We need the short root that joins a drone's folding arm to its side beam. The right side has two, so 800 a year; the rear one is fitted upside down.

Take as datum the point where the arm's axis meets the beam's upright outer face. The axis is level and leaves the face at 45 degrees. The face is 50 mm high, flat over its middle 44 mm between edges rounded by 3 mm, and has a 42 x 28 mm cable slot around that point. The arm's cables must pass through.

At the outer end, the hinge fork's round spigot, 39.8 mm across, is bonded in. Its shoulder lies 79.3 mm out and the spigot reaches back 38.5 mm from there. Two M3 screws set the fork's angle while the glue cures. They sit 59.8 and 71.8 mm out, on the side where the angle between arm and beam is the wider one, 25 degrees above level.

The rotor lifts 140 N, 531 mm beyond the datum.

Lift gives 140 x 0.531 = 74 N m at the beam. A 45 x 2.5 mm tube has a section modulus of 3,360 mm³, so it sees 22 MPa, which welded 6061 bears easily. It also fits on the 50 mm face: it overhangs the flat by 0.5 mm at top and bottom, where the rounding leaves a gap of only 0.04 mm for the weld to fill.

Its 40 mm bore leaves 0.1 mm all round the spigot for epoxy, and keeps the middle open for cables. Stock tube can be tighter than that, so the outer end is reamed to 40 mm, 40 mm deep, before the tube is welded. The tube ends 78.8 mm out, 0.5 mm short of the fork's shoulder.

One 45 degree saw cut fits it to the beam, so no coping is needed. The two 3.2 mm screw holes go through one wall only and are drilled in a jig that locates on the mitre. That jig sets the hinge's roll. Turned over, the same piece serves the rear arm.

CAD program (CadQuery, mm):

```python
"""Right stub."""

from math import sqrt
import cadquery as cq

BODY_Y = 155
STUB_D, STUB_WALL, STUB_END = 45, 2.5, 298
STUB_START = BODY_Y * sqrt(2)
LOCATING_R = (279, 291)

roll = 155

stub = (
    cq.Workplane("YZ", origin=(-STUB_D, 0, 0))
    .circle(STUB_D / 2)
    .circle(STUB_D / 2 - STUB_WALL)
    .extrude(STUB_D + STUB_END - STUB_START)
)

mitre = (
    cq.Workplane("XY")
    .polyline([(-STUB_D, -STUB_D), (STUB_D, STUB_D), (-STUB_D, STUB_D)])
    .close()
    .extrude(STUB_D, both=True)
)

holes = (
    cq.Workplane("XY")
    .pushPoints([(r - STUB_START, 0) for r in LOCATING_R])
    .circle(3.2 / 2)
    .extrude(STUB_D)
    .rotate((0, 0, 0), (1, 0, 0), roll - 90)
)

result = stub.cut(mitre).cut(holes)
```
